- Outer skin between a medical cart's side plate and its top cover; it goes on last, from outside, and hides the way to the robot arm's bolts.
- Datum: the cover's foot line and the cart's middle; rearward and up are positive.
- The 6 mm side plate behind has M6 threads at (6, 151), (100, 151), (352, 177) and (352, 19).
- Handle ends at (−254, 41) and (100, 41): three M4 each on a 35 circle, one of the three pointing away from the other end.
- Monitor bracket: four M6, 76 x 28 apart, about (44, 99). Bracket and handles pull on the side plate, through this panel.
- Emergency stop, 22 mm body, at (−320, 114); M25 cable gland at (200, 89). The side plate ends 48 short of the stop's middle, so nothing backs this panel there.
- The cover's edge is 227 up over the rear half, then falls forward in an arc of 836 radius. It ends at −386 and +390, leaning in 1.5°, with corners of 41 radius in front and 16 behind. Foam behind it seals against this panel's edge.
- Splashed and wiped. 50 a year.

Since handle and monitor loads pass straight into the side plate, this panel needs to be little more than a flat skin that can be clamped. It is 1.5 mm DC01, laser-cut, with no bends; the laser makes the arc and every hole in one run. It is then painted, since bare DC01 would rust where it is splashed.

Only the emergency stop pushes on the sheet itself, 48 mm past the plate's edge. A push of 100 N puts 4.8 N m on a strip some 96 mm wide: 133 MPa, just under the 140 that DC01 bears at least, and the sheet gives by about 1 mm. A harder blow may leave it bent, and a stop gets hard blows. So the side plate must run on behind it, with a 50 mm hole for the stop's nut and contacts. The sheet then spans only 10 mm round the stop's 30 mm collar: even 250 N puts 2.5 N m on the 94 mm round it, or 71 MPa.

Its outline follows the cover's edge 0.8 mm inside it. The panel can so be pushed in sideways under the edge, where its rim presses into the foam.

Four 6.6 mm holes fix it to the side plate, and four more pass the bracket's screws. Six holes of 4.5 mm pass the handle's. The stop button gets 22.3 mm and the gland 25.3 mm.

The sheet covers the way to the arm's bolts, so it must come off before the arm does. That is rare, and it saves a separate hatch and its seal. Outline edges are broken by 0.3 mm.

The model, in CadQuery:

```python
"""Left upper panel, drawn flat: x runs rearward from the cart's middle, y is the height over the floor (the cover's foot line lies at 671), and the outer face is z = 0."""

from math import cos, radians, sin, sqrt, tan
import cadquery as cq

CLEAR = {2.5: 2.9, 3: 3.4, 4: 4.5, 5: 5.5, 6: 6.6, 8: 9, 10: 11}
WIDTH, DEPTH, SEAM_Z, TOP_Z = 600, 800, 669, 912
SHEET = 1.5
EDGE_BREAK = 0.3  # the outline's cut edges are brushed off so far
SHOULDER_R, SHOULDER_X = 25, 284  # the top cover's rounded edge, and where it begins, from the cart's middle
SHOULDER_END, HOOD_EAVE = WIDTH / 2 + 3, 4  # the cover's edge stands 3 outside this panel's face, and the cover reaches 4 further at the rear, so that what is spilt drips off outside
HOOD_Z, HOOD_WALL, HOOD_ARC, HOOD_NOSE, HOOD_TAIL = SEAM_Z + 2, 3, 850, 55, 30
HOOD_DRAFT = 1.5
HOOD_GAP = 0.8
SHOULDER_DROP = SHOULDER_R - sqrt((SHOULDER_R - HOOD_WALL) ** 2 - (SHOULDER_END - SHOULDER_X) ** 2) + HOOD_GAP  # the upper side panels go in under the cover's edge
STOP_AT = (-320, 785)  # emergency stop: below the arm's sweep
HANDLE_Y = (-254, 100)
HANDLE_Z = 712
ROSETTE_PCD = 35
CHEEK_SCREW = (6, 822)
SWIVEL_AT = (-476, 44)
SWIVEL_Z = 745
SWIVEL_H = 50
SWIVEL_SCREWS = (76, 28)


def polar(r, angle):
    return r * cos(radians(angle)), r * sin(radians(angle))


def circle(at, r, n, start=0):
    """n places on a bolt circle."""
    places = [polar(r, start + 360 * k / n) for k in range(n)]
    return [(at[0] + x, at[1] + y) for x, y in places]


def both(v):
    return -v, v


HANDLE_SCREWS = [
    screw
    for y, start in zip(HANDLE_Y, (60, 240))
    for screw in circle((y, HANDLE_Z), ROSETTE_PCD / 2, 3, start)
]
BRACKET_SCREWS = [
    (SWIVEL_AT[1] + x, SWIVEL_Z + SWIVEL_H / 2 + y)
    for x in both(SWIVEL_SCREWS[0] / 2)
    for y in both(SWIVEL_SCREWS[1] / 2)
]
MONITOR_CABLE_AT = (200, 760)
GLAND = 25
LEFT_SCREWS = [(100, 822), (352, 848), (352, 690)]  # the other three screws that hold this panel on the side plate, from outside

HOOD_H = TOP_Z - HOOD_Z


def hood_blank(inset, thickness):
    """The top cover from the side, inset from its outer face, as a sheet: x is the cart's y, y the height over the floor."""
    lean, top, r = tan(radians(HOOD_DRAFT)), HOOD_H - inset, HOOD_ARC - inset

    def end(z):
        return DEPTH / 2 - inset - z * lean

    def rear(z):
        return end(z) + HOOD_EAVE

    nose = 0
    for _ in range(8):
        nose = top - r + sqrt(r * r - end(nose) ** 2)
    middle = -end(nose) / 2
    return (
        cq.Workplane("XY", origin=(0, HOOD_Z, 0))
        .moveTo(-end(nose), nose)
        .lineTo(-end(0), 0)
        .lineTo(rear(0), 0)
        .lineTo(rear(top), top)
        .lineTo(0, top)
        .threePointArc((middle, top - r + sqrt(r * r - middle**2)), (-end(nose), nose))
        .close()
        .extrude(thickness)
        .edges(cq.selectors.NearestToPointSelector((-end(nose), HOOD_Z + nose, thickness / 2)))
        .fillet(HOOD_NOSE - inset)
        .edges(cq.selectors.NearestToPointSelector((rear(top), HOOD_Z + top, thickness / 2)))
        .fillet(HOOD_TAIL - inset)
    )


STOP_HOLE = 22.3

panel = hood_blank(SHOULDER_DROP, SHEET).faces("|Z").edges().chamfer(EDGE_BREAK)

result = (
    panel.faces(">Z")
    .workplane(origin=(0, 0, 0))
    .pushPoints(HANDLE_SCREWS)
    .hole(CLEAR[4])
    .pushPoints([CHEEK_SCREW] + LEFT_SCREWS + BRACKET_SCREWS)
    .hole(CLEAR[6])
    .pushPoints([MONITOR_CABLE_AT])
    .hole(GLAND + 0.3)
    .pushPoints([STOP_AT])
    .hole(STOP_HOLE)
)
```
